Needed: the seal between a vacuum head and the flat face of a hollow workpiece. Take the head's front face as datum.

That face is 56 mm in diameter. In its middle stands a nose, 15 mm in diameter and 51 mm long, with a collar 20 mm in diameter and 2.5 mm high. A 5 mm air passage opens 14.5 mm from the centre and must stay clear.

Workpieces have a bore of 16 to 34 mm, at least 50 mm deep, in a face at least 50 mm across. The nose must not touch the bottom. At -0.7 bar the seal has to hold a workpiece against an estimated 27 N. If the workpiece stands too close, the head presses on it with up to 434 N. Dry, clean indoor air. Two per machine, 80 a year.

A flat ring does the job, so it is cut by laser from natural rubber sheet and needs no mould. Soft rubber follows small faults in the workpiece's face.

The bore is 36 mm. It clears the air passage by 1 mm and lets the vacuum act on 1,018 mm², which at -0.7 bar gives 71 N against the 27 N estimated. On the smallest face, 50 mm across, a sealing band 7 mm wide remains all round when the workpiece is centred.

The thickness of 6 mm covers the collar with 3.5 mm to spare. It also holds the nose back: 45 mm enters the workpiece, 5 mm short of the shallowest bottom. The outside is 59 mm, so the rubber overhangs the head by 1.5 mm and the metal edge stays behind it. The ring is bonded to the head.

The model, in CadQuery:

```python
"""Sealing disc."""

import cadquery as cq

DISC_D = 59
DISC_T = 6
DISC_BORE = 36

bore = DISC_BORE
outside = DISC_D
length = DISC_T

ring = cq.Workplane("XY").circle(outside / 2).circle(bore / 2).extrude(length)

result = ring
```
